Background: on a hand sheet bender this rod carries the roller that presses on the bend line. Turning the rod by hand must change the gap to the roller below from 0.3 to 1.2 mm.

Measured from the roller end:
- One 6200 bearing (10 × 30 × 9, inner ring 16.4 outside), from 0 to 9 mm, pressed on with retaining compound.
- The rod's axis is 30.75 mm above that of the lower roller, also 30 mm in diameter.
- A carriage slides along the rod on 15 mm bushes.
- The rod turns in a 15 mm handle bore from 399 to 459 mm. An M4 shoulder screw with 8 mm of thread holds its end from behind.
- Gap marks surround the handle's nose: 0.75 mm at the top and 0.3 mm a quarter turn clockwise, seen from the roller.
- Brass-tipped studs clamp on the rod.
- Load: 230 N upward at the roller, with the first bush 356 mm back, or 640 N with it 16 mm back.
- Outdoor use; 3,000 a year.

A gap range of 0.9 mm from rotation alone calls for a journal 0.45 mm off the rod's axis. Half a turn covers the range, and the 640 N load turns the rod back with only 0.3 N m, which the clamp studs have to hold.

The rod is 14.95 mm in diameter and 459 mm long. Bending is 230 N × 356 mm, or 82 N m, which gives about 250 MPa. Toughened 42CrMo4 takes that with room to spare. Stiffness is another matter: the same load springs the roller up by about 6.7 mm (F L³ / 3 E I, with E = 210 GPa), so at full reach the set gap holds only until the sheet pushes back. I turn it from bar, cut the journal in offset jaws, grind it and hard chrome it for sliding and weather. The journal is masked, since chrome would make it too big for the bearing.

Even with the offset, the shoulder behind the journal stays inside the bearing's inner ring, so it can't rub the shield. A relief lets the ring seat squarely.

An index line 12 mm long ends at 399 mm, at the handle's nose, and points to the gap marks. It lies a quarter turn from the journal's high side, so that mid-range reads at the top. The tail is chamfered for entry and tapped M4.

CAD program (build123d, mm):

```python
"""Upper rod."""

from build123d import *

TIP_BEARING = (10, 16.4, 30, 9)  # 6200-2Z: bore, inner ring, outside, width
SMALL_BEARING = (5, 8.5, 16, 5)  # 625-2Z
TIP_D, TIP_W = TIP_BEARING[2:]
SMALL_D, SMALL_W = SMALL_BEARING[2:]
GAP_MIN = 0.3
GAP_MAX = 1.2
ECCENTRIC = (GAP_MAX - GAP_MIN) / 2
REACH = 350
CHAMFER = 0.5
TAIL_Y = 56
GUIDE_Y = 11
FENCE_Y = GUIDE_Y - SMALL_D / 2  # where the sheet's edge runs
YOKE_Y = REACH - FENCE_Y + TAIL_Y
TUBE_NOSE = 4
TUBE_DEPTH = 60
KEEPER_THREAD = 4
KEEPER_DEPTH = 10
TUBE_Y = YOKE_Y - TUBE_NOSE
ROD_BORE = 15
ROD_D = ROD_BORE - 0.05  # f7 once it is chromed
JOURNAL_D = TIP_BEARING[0]  # j5 seat for bearing 6200, whose inner ring stands still
RELIEF_W, RELIEF_H = 1.1, 0.3
UPPER_ROD_L = TUBE_Y + TUBE_DEPTH
INDEX_L, INDEX_DEPTH = 12, 0.25  # the line on the rod that is read on the gap marks
UP = (Align.CENTER, Align.CENTER, Align.MIN)
DOWN = (Align.CENTER, Align.CENTER, Align.MAX)


def scribed(length, depth):
    """What the engraver's point takes out of the plane z = 0, from the origin along +x."""
    with BuildPart() as groove:
        with BuildSketch(Plane.YZ):
            RegularPolygon(depth, 4)
        extrude(amount=length)
    return groove.part


def journal(length):
    """A bearing seat with its lead-in and the relief at the shoulder."""
    with BuildPart() as seat:
        Cylinder(JOURNAL_D / 2, length - RELIEF_W, align=UP)
        chamfer(seat.edges().sort_by(Axis.Z)[0], CHAMFER)
        with Locations((0, 0, length)):
            Cylinder(JOURNAL_D / 2 - RELIEF_H, RELIEF_W, align=DOWN)
    return seat.part


with BuildPart() as rod:
    with Locations((0, 0, TIP_W)):
        Cylinder(ROD_D / 2, UPPER_ROD_L - TIP_W, align=UP)
    chamfer(rod.edges().sort_by(Axis.Z)[-1], 2 * CHAMFER)
    with Locations((ECCENTRIC, 0, 0)):
        add(journal(TIP_W))
    with Locations((0, 0, UPPER_ROD_L)):
        Hole(KEEPER_THREAD / 2, KEEPER_DEPTH)
    with Locations(Plane((0, -ROD_D / 2, TUBE_Y - INDEX_L), (0, 0, 1), (0, -1, 0))):  # a quarter turn from the eccentric's high side
        add(scribed(INDEX_L, INDEX_DEPTH), mode=Mode.SUBTRACT)

result = rod.part
```
